At each corner of a robot track, something has to bridge the guide rail and hold up the sheet covers and the end plate. Use one part for all four corners, which are handed. It is 480 pieces a year.

Datum: x outward from the beam's middle, z up from the rail's seat.
- Rail: 45 wide, from x = -4.5 to 40.5, top at z = 38.
- Steel lands to stand on, at z = 5.5: x = -47 to -4.5, and x = 45.5 to 70. They can be drilled and tapped.
- A cover strip begins at x = 82.
- The rail cover's underside is at z = 125. It takes two M6 screws at x = 38, 24 apart along the track.
- The end plate takes M10 screws at x = -22, z = 17 and 95, and at x = 62, z = 95.

It carries a share of the 28 kg end plate, and a fitter's foot on the cover, 1 kN. There is at most 62 mm along the track: the carriage comes that near to the end plate when it pushes a buffer home.

A solid block is simpler than a welded bracket here, because it needs threads on three faces. It is sawn from S235 flat bar, 125 × 60 × 119.5 high, then milled and drilled.

A notch 50 wide straddles the rail with 2.5 mm at each side and 3 mm above, so the block stands on the lands and never loads the rail. The outer end stops at x = 80, 2 mm short of the cover strip.

Two long M12 screws run down through the legs at x = -27 and 58. Their heads sit 10 mm below the top, so the cover lies flat.

The end plate's three M10 threads are repeated on both end faces. Turned round, the same block then fits the opposite hand. These threads are only 16 deep, because they would otherwise run into the long screws' holes.

The part in OpenSCAD (millimetres):

```openscad
// Stop block. Here z is measured from the floor: the rail's seat, the brief's datum, is at z = 277.

$fn = 96;
eps = 0.01;

ARM_SEAT = 450; // top of the carriage above the floor
PITCH = [[6, 1], [10, 1.5]];
CLEARANCE = 13.5; // M12
COUNTERBORE = 20;

GRIND = 0.5; // taken off each ground face
BEAM_X = 387;
TOP_PLATE_T = 34;
SPACER_H = 50;
BLOCK_PLATE_T = 29;
GUIDE_HEIGHT = 60;
BLOCK_PLATE_TOP = ARM_SEAT - TOP_PLATE_T - SPACER_H;
BLOCK_TOP = BLOCK_PLATE_TOP - BLOCK_PLATE_T;
RAIL_SEAT = BLOCK_TOP - GUIDE_HEIGHT;
SEAT_STOCK = 5; // milled off the seats: the welded section strays by up to 3
SEAT_TOP = RAIL_SEAT + GRIND + SEAT_STOCK;
RAIL_X = 405;
RAIL_H = 38;
COVER_TOP = 405;
SHEET_T = 3;

// stop blocks bridge the rails at both ends, just beyond the buffers' stroke, and carry covers and end plates
STOP_LENGTH = 60;
STOP_X = [-45, 80];
STOP_TOP = COVER_TOP - SHEET_T;
COVER_TOP_SPOTS = [[38, -12], [38, 12]];
STOP_BOLTS = [[-27, 0], [58, 0]];
STOP_BOLT_SUNK = 22;
STOP_FACE_SPOTS = [[-22, 372], [-22, 294], [62, 372]];
STOP_NOTCH_X = [RAIL_X - BEAM_X - 25, RAIL_X - BEAM_X + 25];
STOP_NOTCH_TOP = RAIL_SEAT + RAIL_H + 3;

// A block through the whole length, centred on y = 0.
module block(xs, length, zs) {
    translate([xs[0], -length / 2, zs[0]])
        cube([xs[1] - xs[0], length, zs[1] - zs[0]]);
}

// Blind thread, down from the origin, with the drill's run-out and tip.
module tapped(size, depth) {
    pitch = lookup(size, PITCH);
    core = size - pitch;
    deep = depth + 2.5 * pitch;
    rotate_extrude()
        polygon([
            [0, eps], [size / 2, eps], [size / 2, -depth],
            [core / 2, -depth], [core / 2, -deep], [0, -deep - 0.3 * core]
        ]);
}

// Counterbored through hole, down from the origin.
module clear(d, depth, bore, sunk) {
    translate([0, 0, -depth - eps])
        cylinder(d = d, h = depth + 2 * eps);
    translate([0, 0, -sunk])
        cylinder(d = bore, h = sunk + eps);
}

module stop() {
    difference() {
        block(STOP_X, STOP_LENGTH, [SEAT_TOP, STOP_TOP]);
        block(STOP_NOTCH_X, STOP_LENGTH + 2 * eps, [SEAT_TOP - eps, STOP_NOTCH_TOP]);

        for (p = STOP_BOLTS)
            translate([p[0], p[1], STOP_TOP])
                clear(CLEARANCE, STOP_TOP - SEAT_TOP, COUNTERBORE, STOP_BOLT_SUNK);

        for (p = COVER_TOP_SPOTS)
            translate([p[0], p[1], STOP_TOP])
                tapped(6, 14);

        for (side = [-1, 1], p = STOP_FACE_SPOTS)
            translate([p[0], side * STOP_LENGTH / 2, p[1]])
                rotate([-90 * side, 0, 0])
                    tapped(10, 16);
    }
}

stop();
```
